Guard hoops arch over the electronics of a multirotor, and each hoop end needs a foot on the hub. The datum is the hub's top face, midway between two M3 bolts 28 mm apart. Those bolts clamp an arm below and can hold the foot as well.

The hoop is a 3 mm flat strip, 12 mm wide, standing on edge at right angles to the line between the bolts. Its end stops 3 mm above the hub. An M3 cross bolt goes through it 9.5 mm above the hub. The hoop is lowered in from above after the feet are fixed, and must come off again for work on the boards.

If the aircraft turns over, each foot carries about 17 N, partly sideways. It lives outdoors in dry weather. 240 a year are wanted.

Holes in two directions and a deep slot would complicate a mould, and 240 a year don't justify one. I sinter the foot from PA12 powder, which needs no tool.

The base is a 3 mm thick strip with round ends, 10 wide and 38 long, held by the two clamp bolts. It also sets the height of the hoop's end. Two ears rise from its middle to 14 mm above the hub. The slot between them is 3.4 mm, so a 3 mm hoop drops in with 0.4 mm of play, and the cross bolt pulls the 2.3 mm ears against it. They take the sideways load.

The slot's mouth flares by 0.5 mm a side to guide the hoop as it comes down. The ears' upper corners are rounded to 3 mm. Both bolt directions have 3.4 mm holes.

The part in FreeCAD (millimetres):

```python
"""Hoop foot."""

import FreeCAD as App
import Part
from FreeCAD import Vector

THICK = 3
M3_FREE = 3.4
CLAMP_BOLTS = 28
CLAMP_W = 10
FOOT_T, FOOT_H, FOOT_EAR, FOOT_PLAY, FOOT_BOLT_Z = 3, 14, 2.5, 0.4, 9.5
SIDES = (-1, 1)


def block(w, d, h, z=0):
    """A box centred on the z axis, standing at height z."""
    return Part.makeBox(w, d, h, Vector(-w / 2, -d / 2, z))


def drill(part, at, way, d, depth):
    """A hole into the part being built."""
    return part.cut(Part.makeCylinder(d / 2, depth, Vector(*at), Vector(*way)))


r, y = CLAMP_W / 2, CLAMP_BOLTS / 2
outline = Part.Wire([
    Part.LineSegment(Vector(r, -y, 0), Vector(r, y, 0)).toShape(),
    Part.Arc(Vector(r, y, 0), Vector(0, y + r, 0), Vector(-r, y, 0)).toShape(),
    Part.LineSegment(Vector(-r, y, 0), Vector(-r, -y, 0)).toShape(),
    Part.Arc(Vector(-r, -y, 0), Vector(0, -y - r, 0), Vector(r, -y, 0)).toShape(),
])
foot = Part.Face(outline).extrude(Vector(0, 0, FOOT_T))
for s in SIDES:
    foot = drill(foot, (0, s * CLAMP_BOLTS / 2, 0), (0, 0, 1), M3_FREE, FOOT_T)

ears = block(CLAMP_W, THICK + 2 * FOOT_EAR, FOOT_H)
top_edges = [
    e for e in ears.Edges
    if abs(e.CenterOfMass.z - FOOT_H) < 1e-4 and abs(e.CenterOfMass.y) < 1e-4
]
ears = ears.makeFillet(3, top_edges)
foot = foot.fuse(ears).removeSplitter()

foot = foot.cut(block(CLAMP_W, THICK + FOOT_PLAY, FOOT_H, FOOT_T))

c = THICK / 2 + 0.7  # lead-in for the hoop
lead_in = Part.Face(Part.makePolygon([
    Vector(-CLAMP_W, c, FOOT_H),
    Vector(-CLAMP_W, 0, FOOT_H + c),
    Vector(-CLAMP_W, -c, FOOT_H),
    Vector(-CLAMP_W, 0, FOOT_H - c),
    Vector(-CLAMP_W, c, FOOT_H),
]))
foot = foot.cut(lead_in.extrude(Vector(2 * CLAMP_W, 0, 0)))
foot = drill(foot, (0, -CLAMP_W, FOOT_BOLT_Z), (0, 1, 0), M3_FREE, 2 * CLAMP_W)

result = foot.removeSplitter()
Part.show(result)
```
